- The sealed body of an 18 W underwater lamp, good for 1 MPa. The surrounding water is its only cooling.
- Datum: the front face of the lamp's glass, on the axis; depths backward.
- Glass 27 x 2.5 mm, held by a ring with an M28 x 0.75 outside thread that presses on it from the front.
- Behind the glass: a reflector 23.45 mm across, from 2.5 to 7 mm deep, which supports the glass and needs a shoulder. An O-ring of 23.5 x 1.5 mm goes round it and seals on the glass.
- LED board 21 mm across, from 7 to 8.6 mm deep, bonded to the body. Its wires leave through a slot 6.5 mm off the axis.
- Cable gland at the back: M8 x 1, 10 mm of thread, with a face seal.
- A clamp band 7.6 mm wide, 14.9 mm in inside radius, is centred 8.2 mm deep. It presses on a rubber ring of 26 x 2.5 mm round the body. Two saddles below have a radius of 14.5 mm.
- The fairing's wall is 2.8 mm ahead of the datum.
- 8,000 a year.

Heat and pressure both point to solid aluminium, so I turn the can from 6061-T6, 31 mm across and 22 mm long, and hard-anodise it. The bore steps down from the front: thread, glass, O-ring seat, reflector, LED pocket. All of it is cut in one chucking, so the seats run true.

The O-ring's seat lies 1.15 mm behind the glass, which squeezes the cord by 23%. The water's push on the glass, about 570 N, goes through the reflector to its shoulder at some 7 MPa.

The back is 10.9 mm thick. That gives the gland its full 10 mm of thread and spreads the LED's heat. The port is off the axis, in line with the wires' slot, so metal stays behind most of the LED.

Outside, a groove 8.1 mm wide and 29 mm across locates the band endwise. A deeper one inside it, 26 mm across, holds the rubber ring. The wall there is 1.25 mm, with about 10 MPa of hoop stress. It is thinnest, 1.03 mm, on the slant between the outer corner of the O-ring's seat and the band's groove. Water stands on both sides of that spot, so it carries little but the pull of the ring that holds the glass.

The model, in build123d:

```python
"""Lamp can. z runs backward from the can's front rim, which lies 2.5 mm ahead of the glass's front face."""

import math
from build123d import *

def sin(degrees):
    return math.sin(math.radians(degrees))


def tan(degrees):
    return math.tan(math.radians(degrees))


DRAFT = 0.75
LAMP_Y = 58.3
GROOVE_W = 3.3
SEAL_DEPTH = 1.15
LAMP_SEAL_D = 23.5
PORT_D = 8
BOARD_T = 1.6
CAN_D, CAN_L, CAN_THREAD, CAN_PORT_X = 31, 22, (28, 0.75), 6.5
BEZEL_Z = (-2, 2.5)
LAMP_GLASS = (27, 2.5)
REFLECTOR_L = 4.5
LED_BOARD_D = 21
BAND_Y = 69
BAND_W = 7.6
SADDLE_R = 14.5
CUSHION = (26, 2.5)


def outline(corners):
    """A flat face through its corners: (x, y), or (x, y, radius) where the corner is rounded."""
    if sum(a[0] * b[1] - a[1] * b[0] for a, b in zip(corners, corners[1:] + corners[:1])) < 0:
        corners = corners[::-1]
    points, spans = [Vector(*c[:2]) for c in corners], []
    for k, (corner, point) in enumerate(zip(corners, points)):
        back, on = (points[k - 1] - point).normalized(), (points[(k + 1) % len(points)] - point).normalized()
        radius, half = corner[2] if len(corner) > 2 else 0, back.get_angle(on) / 2
        spans.append([point + back * radius / tan(half), point + (back + on).normalized() * (radius / sin(half) - radius), point + on * radius / tan(half)] if radius else [point])
    edges = []
    for span, following in zip(spans, spans[1:] + spans[:1]):
        if len(span) == 3:
            edges.append(Edge.make_three_point_arc(*span))
        if (span[-1] - following[0]).length > 1e-6:
            edges.append(Edge.make_line(span[-1], following[0]))
    return Face(Wire(edges))


def turned(profile):
    """The body of revolution about z of (radius, z) corners."""
    return Solid.revolve(Plane.XZ * outline(profile), 360, Axis.Z)


def peg(at, d, start, end, draft=DRAFT):
    """An upright round of diameter d at height start, which widens by the draft toward end."""
    plane, length = Plane((*at, start), z_dir=(0, 0, end - start)), abs(end - start)
    return Solid.make_cone(d / 2, d / 2 + length * tan(draft), length, plane) if draft else Solid.make_cylinder(d / 2, length, plane)


def sleeve(d, bore, start, end):
    return turned([(bore / 2, start), (d / 2, start), (d / 2, end), (bore / 2, end)])


LAMP_SEAT_Z = BEZEL_Z[1] + LAMP_GLASS[1]
LED_Z = LAMP_SEAT_Z + REFLECTOR_L
CAN_BORE_R, CAN_THREAD_L = (CAN_THREAD[0] - 1.08 * CAN_THREAD[1]) / 2, BEZEL_Z[1] + 0.8
LED_POCKET_R = LED_BOARD_D / 2 + 0.1
CAN_STEPS = [(CAN_BORE_R, LAMP_SEAT_Z + SEAL_DEPTH), (LAMP_SEAL_D / 2, LAMP_SEAT_Z + SEAL_DEPTH), (LAMP_SEAL_D / 2, LED_Z), (LED_POCKET_R, LED_Z), (LED_POCKET_R, LED_Z + BOARD_T), (0, LED_Z + BOARD_T)]
BAND_Z = BAND_Y - LAMP_Y
CAN_GROOVE, CUSHION_GROOVE = ((BAND_Z - width / 2, BAND_Z + width / 2) for width in (BAND_W + 0.5, GROOVE_W))

with BuildPart() as can:
    add(turned([(0, CAN_L), (CAN_D / 2 - 0.4, CAN_L), (CAN_D / 2, CAN_L - 0.4), (CAN_D / 2, 0), (CAN_THREAD[0] / 2, 0), (CAN_THREAD[0] / 2, CAN_THREAD_L), (CAN_BORE_R, CAN_THREAD_L)] + CAN_STEPS))
    add([sleeve(CAN_D + 1, 2 * SADDLE_R, *CAN_GROOVE), sleeve(CAN_D, CUSHION[0], *CUSHION_GROOVE)], mode=Mode.SUBTRACT)
    add(peg((CAN_PORT_X, 0), PORT_D, LED_Z, CAN_L, 0), mode=Mode.SUBTRACT)

result = can.part
```
